Below the drive that twists a robot's upper arm, a fork of two flat ears leads down to the elbow, and this piece joins the fork to the drive. From the shoulder's centre (z up along the arm), the drive's output face points down at z = -112, 40 mm across, with a 13 mm spigot, out of which the arm's cable comes, and six M4 threads (the first on the x axis) and three 3 mm dowels (the first toward +y) on a 22.5 mm circle; the fixed ring round it reaches down to z = -113, the ears' inner faces stand at x = ±31 with holes at z = -119 for M4 screws (y = ±6.5) and 5 mm dowels (y = ±15), and the arm's covers are screwed on with M3 at y = ±21, x = ±16, z = -119. Twist and elbow each reach 60 N m, and 200 hubs are wanted yearly.

The ears fix the width at 62 mm, and the rest is a block that takes screws from five sides. I mill it from 7075-T6, 42 mm deep and 10 mm thick, which leaves 2.5 mm of metal above and below each 5 mm dowel.

The drive's fixed ring hangs 1 mm lower than its output. A boss 40 mm across and 2 mm high therefore reaches up to the output, and the block passes under the ring with 1 mm of air.

The drive's M4 screws go in from below, with their heads sunk 10 mm so that they grip only 2 mm of the boss. If one ear takes the elbow's whole 60 N m, its dowels, 30 mm apart, carry 2 kN each, or about 100 MPa of shear. The cover screws get M3 threads in the front and rear faces.

The part in CadQuery (millimetres):

```python
"""Arm hub."""

import cadquery as cq

TIGHT = 0.02  # play of a dowel in the hole that it slips into

# the actuator's output
FLANGE = 40
SPIGOT = 13
PCD = 22.5
TOP = 6

TWIST_Z, TWIST_RING = -106, 7
FORK_IN = 31
FORK_OUT = 38
ARM_HUB_TOP = TWIST_Z - TWIST_RING - 1

hub = (
    cq.Workplane("XY", origin=(0, 0, ARM_HUB_TOP - 10))
    .rect(2 * FORK_IN, 42)
    .extrude(10)
    .edges("|Z")
    .fillet(2)
)
boss = (
    cq.Workplane("XY", origin=(0, 0, ARM_HUB_TOP))
    .circle(FLANGE / 2)
    .extrude(TWIST_Z - TOP - ARM_HUB_TOP)
)
hub = hub.union(boss)

# pilot bore, dowel holes and screw holes by which the actuator's output turns the hub
hub = (
    hub.faces(">Z")
    .workplane(origin=(0, 0, 0))
    .hole(SPIGOT)
    .faces(">Z")
    .workplane(origin=(0, 0, 0))
    .polarArray(PCD / 2, 90, 360, 3)
    .hole(3 + TIGHT)
    .faces("<Z")
    .workplane(origin=(0, 0, 0))
    .polarArray(PCD / 2, 0, 360, 6)
    .cboreHole(4.5, 7.5, 10)
)

# tapped holes and dowel holes for the fork, on both sides
fork_side = cq.Workplane("YZ", origin=(FORK_IN, 0, ARM_HUB_TOP - 5))
fork_bolts = (
    fork_side.pushPoints([(-6.5, 0), (6.5, 0)])
    .circle(4 / 2)
    .extrude(-(12 - 3 + 3.5 * 0.7))
)
fork_dowels = (
    fork_side.pushPoints([(-15, 0), (15, 0)])
    .circle((5 + TIGHT) / 2)
    .extrude(FORK_OUT - FORK_IN - 16 - 1.5)
)

# tapped holes for the covers, front and back
cover_bolts = (
    cq.Workplane("XZ", origin=(0, 21, ARM_HUB_TOP - 5))
    .pushPoints([(-16, 0), (16, 0)])
    .circle(3 / 2)
    .extrude(8 - 3 + 3.5 * 0.5)
)

for holes, plane in ((fork_bolts, "YZ"), (cover_bolts, "XZ"), (fork_dowels, "YZ")):
    hub = hub.cut(holes).cut(holes.mirror(plane))

result = hub
```
